Main shell of one pole of a 1000 V fuse holder; 400,000 a year, -30 to +70 °C. Datum: pole's middle, back of foot; x across, y along, z up, in mm. A 2 thick cover shuts it at x -7. The next pole touches x 9, joined by 3.1 x 3 prongs at (y, z) (±22, 12.5). Rail lips, 35 over all, 1 thick, bear at z 5. Inside, a 13.6 wide fuse carrier turns 55° about (9.5, 46.5), with 100 N on this pivot and 155 N on a stop at (-3.8, 25.3). Clips of 0.8 strip seat at (-14.4, 29.4) and (24.3, 30.5); their 8.6 wide tails leave at z 22.9. At y ±31, cages 12.6 x 7.8 rise 5.4 from z 15.4, and captive screw heads, 7.8 across, sit at z 33.5. A 13.6 x 2.35 rail catch slides 2.6 at z 1.45. Wires: 5.3. The cover is welded on; its 2.4 pegs, 3 long, enter at (±15, 11.4) and (-7.3, 23.6). A spring of 0.5 strip, 4.6 wide, backs each clip; a coil 3 across and 10.2 long pushes the catch. The carrier's detent, 1.6 across, rides 10 from its pivot.

The shell must place every live part and insulate it, so I mould it in one piece from flame-retardant, glass-filled polyamide. The mould opens across the pole. Rooms, ribs and wire windows run along x with 0.6° of draft and open toward the cover; only the two screw wells need side cores.

The side wall is 2 mm, end walls 2.3, other outer walls 1.6 and most ribs 1.3. A deck shields the live parts from the rail, and a rib between the clips carries the carrier's stop on its head.

The pivot is a 3 mm stub on the wall. Its 100 N acts about 1.3 mm out: 130 / 2.65 = 49 MPa.

Each well is 7.5 mm across. Ledges below it reach 0.75 mm over the screw's head on two sides and keep the screw in; the well's own rim would overlap the head by only 0.15 mm a side. Shelves 1.1 mm thick under the head take the driver's push. One fixed hook reaches 2.2 mm behind the rail's lip; the catch slides in a tunnel opposite.

The part in build123d (millimetres):

```python
"""Base."""

from functools import cache
from math import cos, radians, sin, tan
from build123d import *

POLE, LENGTH, SHOULDER, NOSE, TOP = 18, 78, 42, 45, 55
SIDE, DRAFT, PLAY = 2, 0.6, 0.2
WALL, END_WALL, RIB, ROOT_FILLET, DECK_Z = 1.6, 2.3, 1.3, 0.3, 18
HALF, END, INSIDE = POLE / 2, LENGTH / 2, POLE / 2 - SIDE
INNER_END, CEILING = END - END_WALL, SHOULDER - WALL
SLOPE = tan(radians(DRAFT))
FOOT_Y, FOOT_ANGLE = -24, 30
BASE_EDGE = 0.5
OPENING_Y = 15.2  # far edge of the carrier's opening
NOTCH_FROM, NOTCH_TO, NOTCH_LEAN = -9, 0, 1
WELL_D, WELL_CHAMFER = 7.5, 0.4
MOUTH_W, MOUTH_Z, TONGUE_Z = 10.2, (17, 27.5), 15.3
THROAT_W, THROAT_Z, FUNNEL_L = 6.8, (17, 24), 1.5  # it stops the test finger of IEC 61032 short of the metal
GROOVE_X, GROOVE_Z, GROOVE_PITCH, GROOVE_W, GROOVE_DEPTH = -2.9, 34.6, 2.6, 1.1, 0.45
GANG_Y, GANG_Z, RECESS_D, RECESS_DEPTH = 22, 12.5, 7, 1.1
GANGS = [(-GANG_Y, GANG_Z), (GANG_Y, GANG_Z)]
GANG_HOLE, GANG_TUBE, GANG_DEPTH = 3.3, 5.3, 7  # square tubes for the ganging clips
PEG_Y = 15
PEG_Z = 11.4
PEG_D = 2.4
PEG_BOSS = 5
LEAD_IN = 0.4
RAIL_W, RAIL_Z, LIP_SLOT, HOOK_REACH = 35.4, 5, 1.2, 2.2
LATCH_STROKE = 2.6
LATCH_Z = (1.45, RAIL_Z - LIP_SLOT)
WEDGE_Y = 16.5
WEDGE_L = 1.9
WEDGE_H = 0.65
LUG_Y = 24.6
COIL_D = 3
POCKET_Z = LATCH_Z[1] + COIL_D + 2 * PLAY
CAP_D = 10.3
FUSE_AT, FUSE_SLOPE = (2.7, 34.5), 10  # so deep that both caps have left their clips before one rises to the rim
FUSE = Location(FUSE_AT, -FUSE_SLOPE)
HANDLE_TOP = 58.9
ROOT_Y = -5.8
ROOT_R = 3.1
ROOT = (ROOT_Y, HANDLE_TOP - ROOT_R)
PIVOT = (9.5, 46.5)
STUB_D = 3
STUB_L = 2.8
OPEN = 55
SPINE_W = 8.4
SPINE_H = 13.6
SPINE_U = (-13.5, 20.3)
GUIDE_R = 30.5  # the curved wall that pushes the fuse home
TOE, BARRIER_U = 2, (16, 26.1)  # the open carrier's toe hooks under the head of the barrier
CAM = [(11.2, 24.3), (9.9, 20.3), (10.6, -1), (9.9, -21.5), (10.9, -31.5)]  # (radius, angle) from the pivot: a steep flank at each end
SCREW_Y = 31
HEAD_D = 7.8
HEAD_H = 3.1
THREAD_D = 5
SHANK_L = 10.2
CAGE_T = 1.6
CAGE_W = 12.6
CAGE_L = 7.8
CAGE_Z = 15.4
WIRE_ROOM = 5.5
LEDGE = 0.75
LEDGE_T = 2.2
SHELF_T = 1.1
SHAFT_Y = SCREW_Y - CAGE_L / 2 - 2 * PLAY
STRIP_T = 0.8
JAW_W = 5.6
CLAMP_T = 0.5
CLAMP_W = 4.6
JAW_ROOM, FENCE_H, FENCE_U, FENCE_V = 0.8, 1.4, -9.8, (-8.8, -1.3)  # the side walls are sunk beside the upper jaws and ribbed behind them, for 14 of creepage
TAIL_Z = CAGE_Z + CAGE_T + WIRE_ROOM + STRIP_T / 2
HEAD_Z = TAIL_Z + STRIP_T / 2 + SHANK_L
LEDGE_Z, SHELF_DROP = HEAD_Z + HEAD_H + 0.3, (INSIDE + HEAD_D / 2) * SLOPE
RISER_Y = SHAFT_Y - RIB - CLAMP_T - STRIP_T / 2 - PLAY
LOWER_Z = 30.5
UPPER_U = -16
UPPER_V = -8


def on_fuse(u, v):
    """The (y, z) of a point u along the fuse and v above its axis."""
    return tuple((FUSE * Pos(u, v)).position)[:2]


def toward(start, length, angle):
    """The point that lies length from start, at angle from the first axis."""
    return start[0] + length * cos(radians(angle)), start[1] + length * sin(radians(angle))


def across(x):
    """The plane of the side view, at x."""
    return Plane.YZ.offset(x)


def patch(a0, a1, b0, b1, mode=Mode.ADD):
    """A rectangle between limits, in the open sketch."""
    with Locations(((a0 + a1) / 2, (b0 + b1) / 2)):
        Rectangle(abs(a1 - a0), abs(b1 - b0), mode=mode)


def rounded(*points):
    """A polygon of (a, b) or (a, b, radius) corners, in the open sketch."""
    with BuildSketch() as shape:
        Polygon(*[p[:2] for p in points], align=None)
        for corner in points:
            if corner[2:]:
                fillet(shape.vertices().sort_by_distance(corner[:2])[0], corner[2])
    add(shape.sketch)


def drafted(depth, mode=Mode.ADD, angle=DRAFT):
    """Extrudes the last sketch across the pole, narrowing by the mould's draft, in the open part."""
    prisms = []
    for prism in extrude(amount=depth, mode=Mode.PRIVATE).solids():
        root, *sides, _ = prism.faces().sort_by(Axis((0, 0, 0), (depth, 0, 0)))
        prisms.append(prism.draft(sides, Plane(root.center(), z_dir=(depth, 0, 0)), angle))
    add(prisms, mode=mode)


def corners(sketch):
    """The corners between straight edges that are long enough to be rounded."""
    ends = [v for e in sketch.edges().filter_by(GeomType.LINE) if e.length > 3 * ROOT_FILLET for v in e.vertices()]
    return [v for v in sketch.vertices() if ends.count(v) == 2]


FOOT_Z = (END + FOOT_Y) * tan(radians(FOOT_ANGLE))
OUTLINE = [(-END, FOOT_Z, 3), (FOOT_Y, 0, 3), (END, 0, 4), (END, SHOULDER, 2.5), (NOSE / 2, SHOULDER, 0.8), (NOSE / 2, TOP, 2),
           (-NOSE / 2, TOP, 2.5), (-NOSE / 2, SHOULDER, 0.8), (-END, SHOULDER, 2.5)]
OPENED = Pos(PIVOT) * Rot(Z=-OPEN) * Pos(-Vector(PIVOT)) * FUSE
TOE_U, TOE_V = SPINE_U[1] - TOE, -SPINE_H / 2 - TOE
BARRIER_V = TOE_V - 2 * PLAY
STOP_PEG = tuple((OPENED * Pos(TOE_U, BARRIER_V - PEG_BOSS / 2 - PLAY)).position)[:2]  # its boss backs the open stop
PEGS = [(-PEG_Y, PEG_Z), (PEG_Y, PEG_Z), STOP_PEG]
TAIL_END = SCREW_Y + CAGE_L / 2


def rail_recess():
    """Recess and fixed hook of the DIN foot, in the open sketch."""
    hook_y, hook_z, edge = HOOK_REACH - RAIL_W / 2, RAIL_Z - LIP_SLOT, RAIL_W / 2
    rounded((hook_y - 1.5, -1), (edge + 4.6, -1), (edge, 3, 2), (edge, RAIL_Z), (-edge, RAIL_Z), (-edge, hook_z),
            (hook_y - 0.7, hook_z), (hook_y, hook_z - 0.7), (hook_y, 0.5, 1))


def wall_fittings(gap):
    """What stands inside each side wall, gap from the base's walls: pivot stub, detent cam, cage guides, creepage rib and ganging tubes."""
    cam, back = [toward(PIVOT, *point) for point in CAM], NOSE / 2 - WALL - gap
    shaft_z = (CAGE_Z - INSIDE * SLOPE + gap, HEAD_Z - SHELF_T - SHELF_DROP - gap)
    with BuildPart() as fittings:
        with BuildSketch(across(-INSIDE)):
            with Locations(PIVOT):
                Circle(STUB_D / 2)
        extrude(amount=STUB_L)
        chamfer(fittings.faces().sort_by(Axis.X)[-1].edges(), LEAD_IN)
        with BuildSketch(across(-INSIDE)):
            Polygon(*cam, (back, cam[-1][1]), (back, cam[0][1]), align=None)
        extrude(amount=INSIDE - SPINE_W / 2 - 2 * PLAY)
        for start, height in ((SHAFT_Y + gap, INSIDE - CAGE_W / 2 - PLAY), (TAIL_END + PLAY, INSIDE - CAGE_W / 2 + CAGE_T)):
            with BuildSketch(across(-INSIDE)):  # beside the cage, and before it, behind the tongue's seams
                patch(start, INNER_END - gap, *shaft_z)
                mirror(about=Plane.YZ)
            extrude(amount=height)
        with BuildSketch(across(-INSIDE)):
            with Locations(FUSE):
                patch(FENCE_U, FENCE_U + RIB, *FENCE_V)
        extrude(amount=FENCE_H)
        with BuildSketch(across(-INSIDE)):
            with Locations(*GANGS):
                RectangleRounded(GANG_TUBE, GANG_TUBE, 0.8)
        drafted(GANG_DEPTH - SIDE)
    return fittings.part


@cache
def jaw_room():
    """What is sunk into the inside of each side wall, beside the upper jaws."""
    with BuildPart() as room:
        with BuildSketch(across(-INSIDE)):
            with Locations(FUSE):
                patch(UPPER_U - JAW_W, FENCE_U - PLAY, UPPER_V, CAP_D / 2)
            with Locations(PIVOT):
                Circle(GUIDE_R - PLAY, mode=Mode.INTERSECT)
        extrude(amount=-JAW_ROOM)
    return room.part


@cache
def wall_cuts():
    """What is sunk into each side wall: ganging recesses with their square holes, and the notch for the handle's root."""
    floor = ROOT[1] - ROOT_R + 0.05
    with BuildPart() as cuts:
        with BuildSketch(across(-HALF)):
            with Locations(*GANGS):
                Circle(RECESS_D / 2)
        extrude(amount=RECESS_DEPTH)
        with BuildSketch(across(-HALF)):
            with Locations(*GANGS):
                Rectangle(GANG_HOLE, GANG_HOLE)
        drafted(GANG_DEPTH)
        with BuildSketch(across(-HALF)):
            Polygon((NOTCH_FROM, floor), (NOTCH_TO, floor), (NOTCH_TO + NOTCH_LEAN, TOP + 0.5), (NOTCH_FROM - NOTCH_LEAN, TOP + 0.5), align=None)
        extrude(amount=SIDE)
    return cuts.part


def tongues(gap=0):
    """The cover's tongues, which close the wire windows at the side."""
    jamb, back = -THROAT_W / 2 - gap, INNER_END - PLAY
    with BuildPart() as tongue:
        with BuildSketch(Plane.XY.offset(TONGUE_Z + gap)):
            Polygon((-INSIDE, back), (jamb, back), (jamb, END - FUNNEL_L), (-MOUTH_W / 2 - gap, END), (-INSIDE, END), align=None)
        extrude(amount=MOUTH_Z[1] - TONGUE_Z - 2 * gap)
        mirror(about=Plane.XZ)
    return tongue.part


@cache
def wells():
    """The two screw wells."""
    r, rim = WELL_D / 2, SHOULDER - WELL_CHAMFER - HALF * SLOPE
    with BuildPart() as well:
        with BuildSketch(Plane.YZ):
            with Locations((SCREW_Y, 0)):
                Polygon((0, CEILING - 0.5), (r, CEILING - 0.5), (r, rim), (r + 1, rim + 1), (0, rim + 1), align=None)
        revolve(axis=Axis((0, SCREW_Y, 0), (0, 0, 1)))
        mirror(about=Plane.XZ)
    return well.part


@cache
def base_outside():
    """The base before it is hollowed."""
    with BuildPart() as body:
        with BuildSketch(across(-INSIDE)):
            rounded(*OUTLINE)
        drafted(POLE - SIDE)
        fillet(body.faces().sort_by(Axis.X)[-1].edges(), BASE_EDGE)
        with BuildSketch(across(-INSIDE)):
            rail_recess()
        drafted(POLE - SIDE, Mode.SUBTRACT, -DRAFT)
        with BuildSketch(across(GROOVE_X)):
            with Locations((0, GROOVE_Z)), GridLocations(LENGTH, GROOVE_PITCH, 2, 3):
                RectangleRounded(2 * GROOVE_DEPTH, GROOVE_W, 0.3)
        drafted(HALF - GROOVE_X, Mode.SUBTRACT, -DRAFT)
    return body.part


def base_ribs():
    """The ribs inside the base, in side view."""
    floor, shelf, slot = CAGE_Z - INSIDE * SLOPE - 0.05, HEAD_Z - SHELF_DROP, STRIP_T / 2 + PLAY
    upper_back, lower_back = UPPER_V - slot, RISER_Y + slot
    keeper_u, seat, shank = UPPER_U - JAW_W / 2 - 2 * PLAY, CLAMP_W / 2 + PLAY, THREAD_D / 2 + 1.5 * PLAY
    with BuildSketch() as ribs:
        with Locations(FUSE):  # foot of the curved guide, which ends in the keeper of the upper clip
            patch(-END, keeper_u, UPPER_V + slot, CAP_D / 2)
        with Locations(PIVOT):
            Circle(GUIDE_R + WALL, mode=Mode.INTERSECT)
            Circle(GUIDE_R, mode=Mode.SUBTRACT)
        patch(-SHAFT_Y, SHAFT_Y, DECK_Z - RIB, DECK_Z)  # deck between the live parts and the rail
        for s in (-1, 1):  # cage shafts: floor, wall with a slot for the tail, keeper of the riser, shelves and ledges for the screw's head
            patch(s * (SHAFT_Y - RIB), s * END, floor - RIB, floor)
            patch(s * (SHAFT_Y - RIB), s * SHAFT_Y, floor, SHOULDER)
            patch(s * (SHAFT_Y - RIB), s * SHAFT_Y, TAIL_Z - slot - 0.1, TAIL_Z + slot + 0.1, Mode.SUBTRACT)
            patch(s * (RISER_Y - slot - RIB), s * (RISER_Y - slot), DECK_Z, LOWER_Z - JAW_W / 2 - 0.5)
            patch(s * SHAFT_Y, s * (SCREW_Y - shank), shelf - SHELF_T, shelf)
            patch(s * (SCREW_Y + shank), s * END, shelf - SHELF_T, shelf)
            patch(s * SHAFT_Y, s * (SCREW_Y - HEAD_D / 2 + LEDGE), LEDGE_Z, SHOULDER)
            patch(s * (SCREW_Y + HEAD_D / 2 - LEDGE), s * END, LEDGE_Z, LEDGE_Z + LEDGE_T)
            patch(s * (INNER_END - RIB), s * END, LEDGE_Z, SHOULDER)  # it ties the outer ledge to the ceiling
        patch(lower_back, SHAFT_Y, LOWER_Z + seat, SHOULDER)  # seat of the lower clip
        patch(lower_back, SHAFT_Y, LOWER_Z - seat - RIB, LOWER_Z - seat)
        with Locations(FUSE):  # seat of the upper clip
            patch(UPPER_U - seat - RIB, UPPER_U + seat + RIB, upper_back - CLAMP_T - RIB, upper_back)
            patch(UPPER_U - seat, UPPER_U + seat, upper_back - CLAMP_T, upper_back, Mode.SUBTRACT)
        foot = on_fuse(UPPER_U, upper_back - CLAMP_T - RIB / 2)
        patch(foot[0] - RIB / 2, foot[0] + RIB / 2, DECK_Z, foot[1])
        with Locations(OPENED):  # barrier between the clips, and its head
            patch(*BARRIER_U, BARRIER_V - RIB, BARRIER_V)
            patch(BARRIER_U[0], TOE_U - INSIDE * SLOPE, BARRIER_V, -SPINE_H / 2 - 2 * PLAY)
    return ribs.sketch


floor, ribs = RAIL_Z + WALL, base_ribs()
with BuildPart() as base:
    add(base_outside())
    with BuildSketch(across(-INSIDE)) as rooms:
        rounded((-INNER_END, FOOT_Z + 0.8), (FOOT_Y + 0.5, WALL), (-RAIL_W / 2 - WALL, WALL), (-RAIL_W / 2 - WALL, floor, 1),
                (LUG_Y - WALL, floor), (LUG_Y - WALL, POCKET_Z + RIB, 1), (INNER_END, POCKET_Z + RIB), (INNER_END, CEILING, 0.8),
                (NOSE / 2 - WALL, CEILING, 2), (NOSE / 2 - WALL, TOP - WALL), (OPENING_Y + 1.2, TOP - WALL), (OPENING_Y, TOP - 0.6),
                (OPENING_Y, TOP + 1), (0, TOP + 1), (0, CEILING), (-INNER_END, CEILING, 0.8))
        with BuildSketch(mode=Mode.PRIVATE) as sweep:
            with Locations(PIVOT):
                Circle(GUIDE_R)
            patch(-END, 1, CEILING - 1, TOP + 1, Mode.INTERSECT)
        add(sweep.sketch)
        add(ribs, mode=Mode.SUBTRACT)
        fillet(corners(rooms), ROOT_FILLET)
    drafted(2 * INSIDE, Mode.SUBTRACT)
    with BuildSketch(across(-INSIDE)):  # tunnel of the rail latch, room for its wedge and pocket of its spring
        patch(RAIL_W / 2 - 1, END + 1, LATCH_Z[0] - 0.25, LATCH_Z[1] + 0.25)
        patch(RAIL_W / 2 - 1, WEDGE_Y + WEDGE_L + LATCH_STROKE + 2 * PLAY, LATCH_Z[1], LATCH_Z[1] + WEDGE_H + 0.25)
        patch(LUG_Y - 2 * INSIDE * SLOPE, INNER_END, LATCH_Z[1], POCKET_Z)
    drafted(2 * INSIDE, Mode.SUBTRACT)
    with BuildSketch(across(INSIDE)):  # bosses for the cover's pegs
        with Locations(*PEGS):
            Circle(PEG_BOSS / 2)
    drafted(-2 * INSIDE)
    with BuildSketch(across(-INSIDE)):
        with Locations(*PEGS):
            Circle((PEG_D + PLAY) / 2)
    drafted(2 * INSIDE, Mode.SUBTRACT)
    for s in (-1, 1):  # wire windows
        for y, width, (low, high) in ((END, MOUTH_W, MOUTH_Z), (END - FUNNEL_L, THROAT_W, THROAT_Z), (INNER_END - PLAY, THROAT_W, THROAT_Z)):
            rise = (INSIDE + width / 2) * SLOPE
            with BuildSketch(Plane.XZ.offset(s * y)):
                Polygon((-INSIDE, low), (width / 2, low + rise), (width / 2, high - rise), (-INSIDE, high), align=None)
        loft(ruled=True, mode=Mode.SUBTRACT)
    add([tongues(), wells()], mode=Mode.SUBTRACT)
    add(wall_fittings(-PLAY).mirror(Plane.YZ))
    with BuildSketch(across(INSIDE)):  # ties from the ganging tubes to the cage shafts
        patch(GANG_Y + GANG_HOLE / 2 + PLAY, SHAFT_Y, GANG_Z + 0.5, CAGE_Z - RIB / 2)
        mirror(about=Plane.YZ)
    drafted(SIDE - GANG_DEPTH + PLAY)
    add([wall_cuts().mirror(Plane.YZ), jaw_room().mirror(Plane.YZ)], mode=Mode.SUBTRACT)

result = base.part
```
